In the filling bay of a chemical cabinet, a rigid PFA line from the rear meets the hose of the filling lance. The union between them needs a holder, placed so that both its nuts can be reached through the bay's front door.

Take the bay's left wall and rear wall as datums. The union's axis runs from front to back, 45 mm from the left wall. That wall is PP and has an upright groove for the holder, 3 mm deep, 15.4 mm wide and 70.4 mm long between its round ends, centred on the height of the axis. The groove starts 95 mm in front of the rear wall.

The union has an M36 x 2 barrel 15 mm long, between a hexagon of 41 mm in front and a flare nut behind. Either nut stands out 50 mm.

Pressure can reach 5 bar in the 15.9 mm bore, so the hose may push or pull with 100 N. Acid may drip on the holder. Yearly need: 20.

The holder is a plate that stands out from the left wall, so a spanner gets at the union from both sides. Behind the rear nut 95 - 50 = 45 mm stay free.

It is routed from 15 mm PP sheet, 83 x 70 mm. PP stands the acid and welds to the PP wall. One edge stands 3 mm deep in the groove, which sets squareness before welding. The groove's round ends let the plate slip 1.9 mm up or down, so its height is measured before it is tacked.

The hole is tapped M36 x 2. The union's barrel is as long as the plate is thick and leaves no room for a back nut, so the plate itself has to hold the thread; 15 mm give seven turns. Round the hole 17 mm of sheet remain above, below and at the free end.

The hose's 100 N act 45 mm from the wall. At the root that is 100 N x 45 mm / (70 x 15² / 6 mm³) = 1.7 MPa, against about 30 MPa at yield.

CAD program (build123d, mm):

```python
"""Union bracket. Origin on the union's axis, in the plate's rear face: 45 from the bay's left wall and 95 in front of its rear wall. x runs to the right, y up, z to the front."""

from build123d import *

CUT = Mode.SUBTRACT


def mid(pair):
    return (pair[0] + pair[1]) / 2


def span(pair):
    return pair[1] - pair[0]


def about(centre, size):
    return centre - size / 2, centre + size / 2


def grown(pair, by):
    return pair[0] - by, pair[1] + by


WIDTH = 1300
DEPTH = 900
WALL = 15
HOUSING = 3
INNER_X = (WALL, WIDTH - WALL)
INNER_Y = (WALL, DEPTH - WALL)
PARTITION_X = (800, 815)
BAY_X = (WALL, PARTITION_X[0])
FILL_X, FILL_WALL_Y = (PARTITION_X[1], INNER_X[1]), (440, 455)
FILL_Y = (WALL, FILL_WALL_Y[0])
HOUSED_X, HOUSED_Y, HOUSED_BAY_X, HOUSED_FILL_X, HOUSED_FILL_Y = (grown(pair, HOUSING) for pair in (INNER_X, INNER_Y, BAY_X, FILL_X, FILL_Y))
BULKHEAD_D = 36
FILL_LINE_X = 860
UNION_BRACKET = 70


def pad(xs, ys, zs, r=0, mode=Mode.ADD, plane=Plane.XY):
    """A rectangle with corner radius r, extruded through zs."""
    with BuildSketch(plane.offset(zs[0])) as outline:
        with Locations((mid(xs), mid(ys))):
            RectangleRounded(span(xs), span(ys), r) if r else Rectangle(span(xs), span(ys))
    extrude(outline.sketch, span(zs), dir=plane.z_dir, mode=mode)


def discs(d, points, zs, mode=Mode.ADD, plane=Plane.XY):
    with BuildSketch(plane.offset(zs[0])) as circles:
        with Locations(*points):
            Circle(d / 2)
    extrude(circles.sketch, span(zs), dir=plane.z_dir, mode=mode)


def holes(d, points, zs, plane=Plane.XY):
    discs(d, points, zs, CUT, plane)


with BuildPart() as part:
    pad((HOUSED_FILL_X[0] - FILL_LINE_X, UNION_BRACKET / 2), about(0, UNION_BRACKET), (0, WALL))
    holes(BULKHEAD_D, [(0, 0)], (0, WALL))

result = part.part
```
